A main wheel of a small aircraft has a hub split at mid-width, so that its 200 × 50 mm tubed tyre, for a 94 mm bead seat, goes on without levers; this is the outboard half. Outward from the split, the tyre's bead needs 19 mm of seat and a flange beyond it, a 15 × 28 × 7 mm ball bearing has its inner side at 15 mm, and the valve, 7.7 mm thick, leaves the tube 4.5 mm from the split and bends outward at a radius of 33 mm. The inboard half offers a spigot 27.9 mm across and 2.5 mm long, and five M5 threads on a 72 mm circle; a landing puts 3.2 kN on the wheel, 2.0 kN of it on this bearing, and twenty are needed a year.

Bead seat, bearing seat and spigot recess must run true to each other, so the half hub is turned from 6061-T6 bar, and then the dish and the openings are milled or drilled.

The outer ring turns relative to the load and would creep in a loose seat. I therefore bore the seat to 27.988 mm for a tight fit, with a shoulder at 15 mm. The recess at the split is 28 mm across and 3 mm deep, so the faces meet before the spigot bottoms.

A dish in the outer face leaves an 8 mm web for the five bolts and a 3 mm wall under the bead. The flange is 108 mm across and 3 mm thick.

The valve decides the rest. A slot 10 mm wide and 9 mm deep, open to the split, lets the hub slide on over the stem, which comes out through one of five 15 mm windows.

The model, in OpenSCAD:

```openscad
// Main outer hub.

$fn = 192;
eps = 0.01;

seat = 47;  // seat for a tyre of ETRTO 50-94
flange = 54;
half = 22;
bolts = 36;
BEARING_D = 28;
VALVE_SLOT = [10, 9];
HUB_WEB = 8;

BEARING_Z = 15;  // lower face of the bearing
BEARING_SEAT_D = BEARING_D - 0.012;  // M7, as the outer rings turn under the load
RIM_BOLTS = 5;
RIM_FLANGE = 3;
HUB_BOSS_R = 18;
HUB_BORE_D = 22;
HUB_PILOT = [28, 2.5];
HUB_WINDOW_D = 15;

module ring_of(radius, count, start = 0) {
    for (k = [0 : count - 1])
        rotate([0, 0, start + k * 360 / count])
            translate([radius, 0, 0])
                children();
}

// A hole through the web.
module bore(diameter) {
    translate([0, 0, -eps])
        cylinder(d = diameter, h = HUB_WEB + 2 * eps);
}

// Half of a split hub before its dish is milled: z runs from the split outward.
module hub_profile() {
    pilot = HUB_PILOT[0] / 2;
    depth = HUB_PILOT[1];
    polygon([
        [HUB_BORE_D / 2, depth + 0.5],
        [pilot, depth + 0.5],
        [pilot, 0.5],
        [pilot + 0.5, 0],
        [seat - 1, 0],
        [seat, 1],
        [seat, half - RIM_FLANGE],
        [flange, half - RIM_FLANGE],
        [flange, half - 0.5],
        [flange - 0.5, half],
        [BEARING_D / 2 + 0.5, half],
        [BEARING_SEAT_D / 2, half - 0.5],
        [BEARING_SEAT_D / 2, BEARING_Z],
        [HUB_BORE_D / 2, BEARING_Z]
    ]);
}

// The dish in the hub's face.
module hub_dish() {
    inside = HUB_BOSS_R;
    outside = seat - RIM_FLANGE;
    rotate_extrude()
        translate([inside, HUB_WEB])
            square([outside - inside, half - HUB_WEB + eps]);
}

difference() {
    rotate_extrude() hub_profile();
    hub_dish();
    ring_of(bolts, RIM_BOLTS) bore(5.5);
    ring_of(bolts, RIM_BOLTS, 180) bore(HUB_WINDOW_D);

    // open to the split, so that the half hub goes on over the valve
    translate([-flange, -VALVE_SLOT[0] / 2, -eps])
        cube([flange - bolts, VALVE_SLOT[0], VALVE_SLOT[1] + eps]);
}
```
